- Lets a finger outside a housing reset a thermal cut-out inside it. It must not fall out.
- Datum: outer face of the cut-out's body; distances run outwards along the button's axis.
- Button: 3 mm across, end at 5 mm, pressed in by 1 mm.
- Housing wall: 30.5 to 33.5 mm, with a 6.3 mm hole on the axis. It is curved: its inside is an upright 131 mm bore.
- Live 230 V tabs stand on both sides, their inner faces 5.6 mm from the axis, as far out as 9 mm.
- The cut-out sits on a block at up to 160 °C in use, and trips at 180 °C.
- A hard push must not overtravel the button.
- Yearly need: 20.

The live tabs call for an insulator and the hot block rules out common plastics, so it is PEEK. Ground 6 mm rod already fits the 6.3 mm hole, and only ends, groove and cup are turned.

The inner end has a cup, 3.5 mm across and 4 mm deep, that rides on the button. At rest it overlaps the button by 3.4 mm, so the button guides that end and the wall guides the other.

The plunger is 36 mm long. At rest its rim is 1.6 mm from the cut-out's body: 0.6 mm of play and 1 mm of button travel. Then the rim meets the body and takes any harder push. The outer end stands 4.1 mm proud at rest and 2.5 mm when pressed. A groove with a 4 mm root holds a circlip just inside the wall.

The part in build123d (millimetres):

```python
"""Reset plunger; z = 0 is its inner end, 1.6 mm outside the cut-out's body at rest, and z runs outwards.

PLUNGER_X is that end's place from the housing's centre.
"""

from math import sqrt
from build123d import *

EDGE = 0.4  # edge break
HOUSING_BORE = 131
BLOCK_W = 44
BUTTON_TOP = 18
PLUNGER_D = 6
PLUNGER_L = 36
PLUNGER_PLAY = 0.6
CUP_D, CUP_DEPTH = 3.5, 4  # rides on the button; its rim stops on the cut-out's body
CIRCLIP_ROOT = 4
CIRCLIP_D = 9
CIRCLIP_GROOVE = 0.75
PLUNGER_X = -BLOCK_W / 2 - BUTTON_TOP - PLUNGER_PLAY + CUP_DEPTH
CIRCLIP_AT = sqrt(HOUSING_BORE**2 - CIRCLIP_D**2) / 2 + PLUNGER_X
UP = (Align.CENTER, Align.CENTER, Align.MIN)

with BuildPart() as plunger:
    Cylinder(PLUNGER_D / 2, PLUNGER_L, align=UP)
    chamfer(plunger.edges().filter_by(GeomType.CIRCLE), EDGE)
    with BuildSketch(Plane.XY.offset(CIRCLIP_AT)):
        Circle(PLUNGER_D / 2)
        Circle(CIRCLIP_ROOT / 2, mode=Mode.SUBTRACT)
    extrude(amount=-CIRCLIP_GROOVE, mode=Mode.SUBTRACT)
    with Locations(Rot(X=180)):
        Hole(CUP_D / 2, CUP_DEPTH)

result = plunger.part
```
